A two-finger hand has to be mounted on a robot arm's tool flange, ISO 9409-1-50-4-M6: pilot bore 31.5 mm, 6 deep, four M6 threads on a 50 mm circle and a 6 mm pin hole on the same circle, 45° from the threads. From the flange's face, the hand ends in a plastic spigot of 61.6 mm that reaches from a 69 mm shoulder at 22 mm down to 10 mm and is held by six 2.9 mm tapping screws round it at 15 mm height. Leads come up the middle through a 16 mm way, and thin ones pass at 28 mm radius, 20° clockwise from the pin as seen from the hand. Leads plugged in at the wrist are tied to a 1.9 mm sheet tab, 24 mm wide, which is glued to this part on the pin's side with its top at 4 mm and reaches 46 mm from the axis. The hand weighs 0.5 kg and holds 0.6 kg at 170 mm, the last joint can twist with 19 N m, and users take the hand off to try other tools. 60 a year.

A shallow cup does this job: its floor goes on the flange and its wall round the hand's spigot. It is turned from aluminium 6061-T6, drilled and reamed in a jig, and anodised black.

The floor is 5 mm thick, with a 31.46 mm pilot below it that reaches 5 mm into the flange's 6 mm bore, so the faces meet first. Four M6 button heads, 10.5 mm wide, reach to 30.25 mm radius, just inside the cup's 62 mm bore. A pin pressed into the floor takes the twist: 19 / 0.025 = 760 N.

The wall is 4.5 mm thick and ends 22 mm above the flange. Six 3.4 mm holes let the hand's screws in from the side, so the hand comes off without loosening the flange. The static moment, about 1.3 N m, is small.

The leads pass a 16 mm hole in the middle and a 4.5 mm hole beside the pin. An 81 mm lip, 3 mm high, runs round the outside; the tab is glued to its underside, 4 mm above the flange.

The part in OpenSCAD (millimetres):

```openscad
// Gripper coupling.

$fn = 192;

// clearance holes
CLEAR_M3 = 3.4;
CLEAR_M6 = 6.6;

BREAK = 0.3;  // lead-in chamfer on every square outside corner

DOWEL_GRIP = 0.02;
SPIGOT_D = 16;

TOOL_PCD = 50;
TOOL_PILOT = 31.5;
TOOL_PILOT_DEPTH = 6;
TOOL_PIN = 6;
TOOL_D = 73;
LEAD_WAY_D = 4.5;  // for the thin leads beside the pin
LEAD_WAY_R = 28;
LEAD_WAY_ANGLE = -20;
COUPLING_D = 71;
COUPLING_LIP = 81;
COUPLING_FLOOR = 5;
COUPLING_TOP = 22;
COUPLING_BORE = 62;
COUPLING_NECK = TOOL_D - 4;
LIP_Z = [4, 7];
COLLAR_SCREW_Z = 15;

// A drilled hole, down from the origin.
module bore(diameter, depth = 12, above = 3) {
    translate([0, 0, -depth])
        cylinder(d = diameter, h = depth + above);
}

// The turned profile (radius, z), from the top face down the outside and back up the inside.
module profile() {
    c = BREAK;
    body = COUPLING_D / 2;
    lip = COUPLING_LIP / 2;
    neck = COUPLING_NECK / 2;
    pilot = (TOOL_PILOT - 0.04) / 2;
    spigot = SPIGOT_D / 2;
    inside = COUPLING_BORE / 2;
    bottom = 1 - TOOL_PILOT_DEPTH;

    polygon([
        [body - c, COUPLING_TOP], [body, COUPLING_TOP - c],
        [body, LIP_Z[1]],
        [lip - c, LIP_Z[1]], [lip, LIP_Z[1] - c],
        [lip, LIP_Z[0] + c], [lip - c, LIP_Z[0]],
        [neck, LIP_Z[0]],
        [neck, c], [neck - c, 0],
        [pilot, 0],
        [pilot, bottom + c], [pilot - c, bottom],
        [spigot + c, bottom], [spigot, bottom + c],
        [spigot, COUPLING_FLOOR - c], [spigot + c, COUPLING_FLOOR],
        [inside, COUPLING_FLOOR],
        [inside, COUPLING_TOP - c], [inside + c, COUPLING_TOP]
    ]);
}

module coupling() {
    difference() {
        rotate_extrude() profile();

        // tool bolts and pin
        for (a = [45 : 90 : 315])
            rotate([0, 0, a])
                translate([TOOL_PCD / 2, 0, COUPLING_FLOOR])
                    bore(CLEAR_M6);
        translate([TOOL_PCD / 2, 0, COUPLING_FLOOR])
            bore(TOOL_PIN - DOWEL_GRIP);

        // collar screws
        for (a = [0 : 60 : 300])
            rotate([0, 0, a])
                translate([COUPLING_D / 2, 0, COLLAR_SCREW_Z])
                    rotate([0, 90, 0])
                        bore(CLEAR_M3, 6);

        // lead way
        rotate([0, 0, LEAD_WAY_ANGLE])
            translate([LEAD_WAY_R, 0, COUPLING_FLOOR])
                bore(LEAD_WAY_D);
    }
}

coupling();
```
